A balancing robot needs grip at once in both directions, and its tyre has to provide it on smooth, dry classroom floors.

The rim is given. From its mid-plane, each side has a groove from 8.3 to 11.2, with its bottom at 50 in diameter. A lip of 52.4 stands outside the groove, and the rim ends at 12.5. The axle must ride 34 above the floor. A foam ring will fill the space over the middle of the rim, so no air pressure is needed. A fixed bracket stands 24 inboard of the mid-plane.

Each tyre carries 7.4 N. On a good floor it slips at about 0.25 N m, and it must not turn on the rim before that. It is fitted by hand, without glue. We need 4,000 a year.

Grip and stretch both point to natural rubber, compression-moulded on a core and stretched off it. The outside diameter is 68 mm and the width 26 mm.

The bead's bore is 48.8 mm, so it sits on the 50 mm groove with 1.2 mm of stretch. To get there it passes the 52.4 mm lip at about 7 %, which hands can manage. Each bead is 3.3 mm wide in a 2.9 mm groove, and this squeeze holds the tyre. At 0.25 N m the grooves must hold 0.25 / 0.025 = 10 N round the rim, shared by two beads. That is to be tested.

The carcass is 1.6 mm thick under the tread, thin enough to flex onto the foam. The tread has 24 repeats of centre and shoulder blocks, up to 1.3 mm high. The pattern is the same whichever way round the tyre is fitted.

The part in CadQuery (millimetres):

```python
"""Tyre."""

import math
import cadquery as cq

SIDES = (-1, 1)  # the two sides of the mid-plane, along z
TYRE_D = 68
RIM_W = 25
LIP_D, LIP_T = 52.4, 1.3
BARREL_D = 50
RIB_Z, RIB_T = 7.2, 1.1
TYRE_STRETCH = 1.2  # 2.4 % on the rim
BEAD_SQUEEZE = 0.2  # on each flank of its groove; this grip carries the motor's torque
TREADS = 24
TREAD_DEPTH = 1.1
TYRE_WALL = 1.8
SIPE_W = 0.9
SIDE_RINGS, SIDE_RING_W, SIDE_RING_DEPTH = (28.3, 29, 29.7), 0.4, 0.25  # fine grooves round each sidewall
SEAM_W, SEAM_H = 0.6, 0.6  # round the middle, between the blocks
CENTRE_BLOCK = [(-2.5, 3.8), (5, 3.8), (7, -0.5), (5.6, -3.6), (3.4, 0.9), (-1.4, 0.9)]  # across, round
CENTRE_SIPE = [(-1, 2.4), (4.1, 2.4), (5.4, -0.4)]
SHOULDER_BLOCK = [(14, 3.9), (8.5, 3.9), (7.3, 1.3), (8.3, -3), (9.4, -3.9), (14, -3.9)]
SHOULDER_SIPE = [(11.4, 2.4), (9.3, 2.4), (8.8, 1.1), (9.6, -2.3), (11.4, -2.3)]
SHOULDER_NOTCH = [(10.8, 0), (14.5, 0)]
SHOULDER_LEAD = 2.8  # round the tyre, ahead of its centre block

BEAD_R = (BARREL_D - TYRE_STRETCH) / 2
CROWN_R = TYRE_D / 2 - TREAD_DEPTH
LINING_R = CROWN_R - TYRE_WALL
BEAD_Z = (RIB_Z + RIB_T - BEAD_SQUEEZE, RIM_W / 2 - LIP_T + BEAD_SQUEEZE)
TYRE_BEAD = [(BEAD_R, BEAD_Z[0] + 0.1), (BEAD_R, BEAD_Z[1] - 0.1), (LIP_D / 2 + 0.1, BEAD_Z[1]), (LIP_D / 2 + 0.1, 12.4)]
TYRE_SIDE = [(27.6, 12.6), (27.8, 12.9), (30.2, 13), (31.4, 12.7), (CROWN_R - 0.2, 10.6)]
TYRE_LINING = [(LINING_R, 7.2), (LINING_R - 0.7, 10), (29.4, 10.9), (27.6, 10.6), (26.4, BEAD_Z[0])]
TREAD_EDGE = [(TYRE_D / 2, 7.15), (TYRE_D / 2 - 0.5, 11.1), (TYRE_D / 2 - 1.2, 12.2), (31.2, 12.6)]


def both_sides(corners):
    return [(r, -z) for r, z in corners[::-1]] + list(corners)


def tread_block(outline, sipe, lead, notch=None):
    """One block with its sipes, as a prism that stands on the carcass, lead mm round the tyre."""
    angle = math.degrees(lead / (TYRE_D / 2))
    top = cq.Plane(origin=(TYRE_D / 2 + 1, 0, 0), xDir=(0, 0, -1), normal=(1, 0, 0))
    block = cq.Workplane(top).polyline(outline).close().extrude(-5)
    block = block.cut(cq.Workplane(top).polyline(sipe).offset2D(SIPE_W / 2, "intersection").extrude(-5))
    if notch:
        (start, y), (end, _) = notch
        block = block.cut(
            cq.Workplane(top)
            .pushPoints([((start + end) / 2, y)])
            .slot2D(end - start + SIPE_W, SIPE_W)
            .extrude(-5)
        )
    return block.rotate((0, 0, 0), (0, 0, 1), angle)


def make_tyre():
    # the room that the blocks fill
    edges = [cq.Edge.makeLine(*[cq.Vector(r, 0, z) for r, z in both_sides(TREAD_EDGE[:1])])]
    for side in SIDES:
        crown, *shoulder = [cq.Vector(r, 0, side * z) for r, z in TREAD_EDGE]
        edges += [
            cq.Edge.makeTangentArc(crown, cq.Vector(0, 0, side), shoulder[0]),
            cq.Edge.makeThreePointArc(*shoulder),
            cq.Edge.makeLine(shoulder[-1], cq.Vector(LINING_R + 0.5, 0, 0)),
        ]
    band = (
        cq.Workplane("XZ")
        .add(cq.Wire.assembleEdges(edges))
        .toPending()
        .revolve(360, (0, 0, 0), (0, 1, 0))
        .rotate((0, 0, 0), (0, 0, 1), 180)
    )

    repeat = tread_block(CENTRE_BLOCK, CENTRE_SIPE, 0).union(
        tread_block(SHOULDER_BLOCK, SHOULDER_SIPE, SHOULDER_LEAD, SHOULDER_NOTCH)
    )
    repeat = repeat.union(repeat.rotate((0, 0, 0), (1, 0, 0), 180)).intersect(band)

    tyre = (
        cq.Workplane("XZ")
        .polyline(both_sides(TYRE_LINING + TYRE_BEAD + TYRE_SIDE))
        .close()
        .revolve(360, (0, 0, 0), (0, 1, 0))
    )
    side_rings = (
        cq.Workplane("XZ")
        .pushPoints(both_sides([(radius, TYRE_SIDE[2][1]) for radius in SIDE_RINGS]))
        .rect(SIDE_RING_W, 2 * SIDE_RING_DEPTH)
        .revolve(360, (0, 0, 0), (0, 1, 0))
    )
    seam = (
        cq.Workplane("XZ")
        .pushPoints([(TYRE_SIDE[-1][0], 0)])
        .rect(2 * SEAM_H, SEAM_W)
        .revolve(360, (0, 0, 0), (0, 1, 0))
    )
    treads = cq.Workplane("XY")
    for k in range(TREADS):
        treads.add(repeat.rotate((0, 0, 0), (0, 0, 1), (k + 0.5) * 360 / TREADS))
    return tyre.cut(side_rings).union(seam).union(treads)


result = make_tyre()
```
